The electronics of a weighing platform hang under its deck, in a bay that is open to damp. They need a sealed housing.

- Bay: 180 mm wide and 490 mm long, with a flat ceiling. A cover plate closes it 59 mm below.
- Board: 102 x 76 x 1.6 mm, with four 3.2 mm holes at ±26 and ±20 mm from its centre. It needs 8 mm free behind it and 20 mm in front for its terminals.
- Cables run along the bay: four of 6 mm and two pairs of 3 mm, plus two bus cables of 6 mm. Four entries face each end. Each uses an M12 x 1.5 gland, 14 mm across flats, with 6 mm of thread.
- A flat lid closes it from below and comes off for service without disturbing the cables.
- Keep water out from -25 to +45 °C.
- Only 30 a year, so no mould.

At 30 a year I mill the box from a block of 6061-T6; it has no joint except the lid's. Outside it is 130 x 116 x 42 mm, which leaves room under it for lid and screw heads.

The walls are 6 mm thick because the glands have 6 mm of thread. Four glands in each end wall stand 26 mm apart, so a spanner fits between their 14 mm hexagons. The floor is 12 mm thick and takes four M3 standoffs, 8 mm high. Their threads are blind: the core holes are 8.5 mm deep and leave 3.5 mm of floor whole, so the studs need no sealant.

The terminals set the height. In front of the board 42 - 12 - 8 - 1.6 = 20.4 mm remains, and they need 20 mm; a box 40 mm high would leave 18.4 mm, which is 1.6 mm too little. Under the box 59 - 42 = 17 mm is left for lid and screw heads.

Posts of 8 mm radius in the corners carry M4 threads for the lid, outside the seal. Round the opening runs a rebate, 3 mm wide and 2 mm deep. A 3 mm sponge gasket in it is squeezed by a third when the lid meets the rim, so the screws can't crush it. Ears 5 mm thick widen the base to 164 mm and take four M5 screws into the ceiling.

The model, in FreeCAD:

```python
"""Box, drawn with its opening up: z = 0 is the face that meets the bay's ceiling, and the lid's side, which hangs lowest, is on top."""

import math

import FreeCAD as App
import Part
from FreeCAD import Vector

CORNERS = [(-1, -1), (1, -1), (-1, 1), (1, 1)]
SIDES = (-1, 1)
PITCH = {3: 0.5, 4: 0.7, 5: 0.8, 6: 1, 8: 1.25, 10: 1.5, 12: 1.75, 20: 2.5, 24: 3}  # ISO coarse threads
CLEAR = {3: 3.4, 4: 4.5, 5: 5.5, 8: 9, 10: 11, 24: 27}  # clearance holes
BOX, BOX_WALL, BOX_FLOOR, BOX_R, BOX_INNER_R, BOX_POST_R = (130, 116, 42), 6, 12, 6, 5.5, 8
BOX_EARS = (164, 5)
BOX_SCREWS = (74, 42)
BOX_TAP = 7
LID_SCREWS = (58.5, 51.5)
REBATE_WIDTH = 3
REBATE_DEPTH = 2
GLAND_D = 12
GLAND_AT, CELL_GLAND_X, BUS_GLAND_X = 26, 39, 13
BOARD_HOLES = (26, 20)
GLANDS = [(sx * CELL_GLAND_X, sy) for sx, sy in CORNERS] + [(sx * BUS_GLAND_X, 1) for sx in SIDES]  # in the box's own axes, where the bus cables enter at +Y
TWIN_GLANDS = [(sx * BUS_GLAND_X, -1) for sx in SIDES]


def four(x, y):
    return [(sx * x, sy * y) for sx, sy in CORNERS]


LID_TAP = 12


def core_depth(d, depth):
    """A blind thread is drilled three pitches deeper."""
    return depth + 3 * PITCH[d]


def tapped(d, depth, place):
    """A blind thread going down from a place, with its core hole."""
    down = Vector(0, 0, -1)
    thread = Part.makeCylinder(d / 2, depth, place, down)
    core = Part.makeCylinder((d - PITCH[d]) / 2, core_depth(d, depth), place, down)
    return [thread, core]


def rounded_box(length, width, height, radius):
    block = Part.makeBox(length, width, height, Vector(-length / 2, -width / 2, 0))
    return block.makeFillet(radius, [e for e in block.Edges if e.BoundBox.ZLength > height / 2])


def arc_middle(centre, start, end):
    direction = (start - centre) + (end - centre)
    return centre + direction.normalize() * (start - centre).Length


def box_room(z, height, width=0):
    """The inside of the box, with a post in each corner for the lid's screws, grown all round by a width."""
    x = BOX[0] / 2 - BOX_WALL + width
    y = BOX[1] / 2 - BOX_WALL + width
    inner_r = BOX_INNER_R + width
    post_r = BOX_POST_R - width
    reach = post_r + inner_r

    # one corner, from the wall at +X round the post to the wall at +Y
    post = Vector(*LID_SCREWS, 0)
    c1 = Vector(x - inner_r, post.y - math.sqrt(reach**2 - (post.x - x + inner_r) ** 2), 0)
    c2 = Vector(post.x - math.sqrt(reach**2 - (post.y - y + inner_r) ** 2), y - inner_r, 0)
    p1 = Vector(x, c1.y, 0)
    p2 = post + (c1 - post) * (post_r / reach)
    p3 = post + (c2 - post) * (post_r / reach)
    p4 = Vector(c2.x, y, 0)
    points = [p1, arc_middle(c1, p1, p2), p2, arc_middle(post, p2, p3), p3, arc_middle(c2, p3, p4), p4]

    corners = []
    for sx, sy in [(1, 1), (-1, 1), (-1, -1), (1, -1)]:
        corner = [Vector(sx * p.x, sy * p.y, z) for p in points]
        if sx * sy < 0:
            corner.reverse()
        corners.append(corner)

    edges = []
    for i, corner in enumerate(corners):
        for j in (0, 2, 4):
            edges.append(Part.Arc(*corner[j:j + 3]).toShape())
        edges.append(Part.LineSegment(corner[-1], corners[(i + 1) % 4][0]).toShape())
    return Part.Face(Part.Wire(edges)).extrude(Vector(0, 0, height))


ears = rounded_box(BOX_EARS[0], BOX[1], BOX_EARS[1], BOX_R)
box = ears.fuse(rounded_box(*BOX, BOX_R)).removeSplitter()
box = box.cut(box_room(BOX_FLOOR, BOX[2]))
box = box.cut(box_room(BOX[2] - REBATE_DEPTH, REBATE_DEPTH, REBATE_WIDTH))

holes = [Part.makeCylinder(CLEAR[5] / 2, BOX_EARS[1], Vector(x, y, 0)) for x, y in four(*BOX_SCREWS)]
for x, y in four(*BOARD_HOLES):
    holes += tapped(3, BOX_TAP, Vector(x, y, BOX_FLOOR))
for x, y in four(*LID_SCREWS):
    holes += tapped(4, LID_TAP, Vector(x, y, BOX[2]))
for x, sy in GLANDS + TWIN_GLANDS:
    holes.append(Part.makeCylinder(GLAND_D / 2, BOX_WALL, Vector(x, sy * BOX[1] / 2, GLAND_AT), Vector(0, -sy, 0)))
for hole in holes:
    box = box.cut(hole)

result = box.removeSplitter()
Part.show(result)
```
